- The upper skin of a robot's welded, box-shaped inner arm. Datum: the root flange's face (x = 0), the arm's underside (z = 0), its middle (y = 0).
- Side walls: 256 mm apart inside. Their upper edge is level at z = 322 to x = 395, where it rounds off with a 300 mm radius, falls to z = 165 at x = 790 and stays level.
- The nose is a half shell, 256 mm inside, about the elbow axis at x = 809.
- A servo motor, 179 mm across its corners, is lowered in on that axis. Its angle plugs point to the root and reach 100 mm from the axis; they are fitted from above.
- Two motor leads leave upward: an M25 gland at (247, 83) and an M16 gland at (292, 77).
- Bending: 3.7 kN m at the root, 2 kN m at x = 650; the top is in tension.
- 120 a year.

The skin must follow the walls' knee and slope and still leave the motor open from above. I cut one 4 mm S235 sheet, 256 mm wide, roll it at the knee and fold it at the foot of the slope. One sheet has no cross seam in the tension side.

It lies 8 mm below the walls' edges, so the long welds sit in a corner. At the root the skins are about 310 mm apart: 3.7 kN m / 0.31 m = 12 kN, or 12 MPa in 256 × 4 mm, even if the walls carried nothing.

The motor pocket is 216 mm wide, which leaves room round the motor's corners and a 20 mm rim along the nose. Toward the root an 80 mm slot runs 178 mm up the slope, for the plugs and the hand that fits them. The gland holes lie on the level part near the root, where the sheet is otherwise whole.

CAD program (CadQuery, mm):

```python
"""Arm top."""

import math
import cadquery as cq

COLUMN_D = 420
FACE_Y = -COLUMN_D / 2
GLAND_D, MOTOR_GLAND_D = 16, 25
PAD_T = 10
PAD_Y = FACE_Y - PAD_T
BLOCK_H = 55
CARRIAGE_T = 15
BLOCK_SEAT_DEEP = 2
CARRIAGE_Y = PAD_Y - BLOCK_H + BLOCK_SEAT_DEEP  # its back
CARRIAGE_FRONT = CARRIAGE_Y - CARRIAGE_T
INNER_REACH = 1115
ARM_W = 264
ARM_H = 322
NOSE_H = 165
ARM_WALL, ARM_SKIN, ARM_RECESS = 4, 4, 8  # walls
ARM_INSIDE = ARM_W - 2 * ARM_WALL
ROOT_T = 18
ROOT_Y = CARRIAGE_FRONT - ROOT_T
ARM_L = INNER_REACH + ROOT_Y
KNEE_AT, KNEE_R, SLOPE_END = 395, 300, 790
POCKET_D, POCKET_BACK, SLOT_W, SLOT_L = 216, 6, 80, 178
ARM_GLANDS = [(247, 83), (292, 77)]  # for the lift motor's leads


def holes(spots, d):
    """Through holes along z."""
    return cq.Workplane("XY").pushPoints(spots).circle(d / 2).extrude(ARM_H)


ARM_TOP_BEND = 10
ARM_TOP_DROP = ARM_RECESS + ARM_SKIN / 2
ARM_TOP_LINE = [(0, ARM_H - ARM_TOP_DROP), (KNEE_AT - 2, ARM_H - ARM_TOP_DROP), (SLOPE_END - 2, NOSE_H - ARM_TOP_DROP), (ARM_L + ARM_W / 2, NOSE_H - ARM_TOP_DROP)]
ARM_SLOPE = math.degrees(math.atan2(ARM_H - NOSE_H, SLOPE_END - KNEE_AT))
SIN, COS = math.sin(math.radians(ARM_SLOPE)), math.cos(math.radians(ARM_SLOPE))


def skin_line(d):
    """Ends of the lines and bends of the top line, d above its middle."""
    start, knee, foot, end = ARM_TOP_LINE
    half_tan = math.tan(math.radians(ARM_SLOPE / 2))
    k = (KNEE_R - ARM_TOP_DROP) * half_tan
    f = (ARM_TOP_BEND + ARM_SKIN / 2) * half_tan
    return [
        (start[0], start[1] + d),
        (knee[0] - k, knee[1] + d),
        (knee[0] + k * COS + d * SIN, knee[1] - k * SIN + d * COS),
        (foot[0] - f * COS + d * SIN, foot[1] + f * SIN + d * COS),
        (foot[0] + f, foot[1] + d),
        (end[0], end[1] + d),
    ]


def pocket_outline():
    """The rear half of the motor pocket and its slot, about the foot of the slope."""
    foot = ARM_TOP_LINE[2]
    slope = cq.Plane(origin=(foot[0], 0, foot[1]), xDir=(COS, 0, -SIN), normal=(SIN, 0, COS))
    rear = (
        cq.Workplane(slope)
        .moveTo(POCKET_BACK, -POCKET_D / 2)
        .lineTo(-POCKET_BACK, -POCKET_D / 2)
        .threePointArc((-POCKET_BACK - POCKET_D / 2, 0), (-POCKET_BACK, POCKET_D / 2))
        .lineTo(POCKET_BACK, POCKET_D / 2)
        .close()
        .extrude(10, both=True)
    )
    slot = cq.Workplane(slope).center(-SLOT_L / 2, 0).rect(SLOT_L, SLOT_W).extrude(10, both=True)
    return rear.union(slot)


def round_nosed(x, width):
    """A block from x to the nose, rounded about the arm's end."""
    return (
        cq.Workplane("XY")
        .moveTo(x, -width / 2)
        .lineTo(ARM_L, -width / 2)
        .threePointArc((ARM_L + width / 2, 0), (ARM_L, width / 2))
        .lineTo(x, width / 2)
        .close()
        .extrude(ARM_H)
    )


upper, lower = skin_line(ARM_SKIN / 2), skin_line(-ARM_SKIN / 2)
plate = (
    cq.Workplane("XZ")
    .moveTo(*upper[0])
    .lineTo(*upper[1])
    .tangentArcPoint(upper[2], relative=False)
    .lineTo(*upper[3])
    .tangentArcPoint(upper[4], relative=False)
    .lineTo(*upper[5])
    .lineTo(*lower[5])
    .lineTo(*lower[4])
    .tangentArcPoint(lower[3], relative=False)
    .lineTo(*lower[2])
    .tangentArcPoint(lower[1], relative=False)
    .lineTo(*lower[0])
    .close()
    .extrude(ARM_W / 2, both=True)
    .intersect(round_nosed(0, ARM_INSIDE))
    .cut(pocket_outline())
    .cut(round_nosed(SLOPE_END - 2, POCKET_D))
    .cut(holes(ARM_GLANDS[:1], MOTOR_GLAND_D))
    .cut(holes(ARM_GLANDS[1:], GLAND_D))
)

result = plate
```
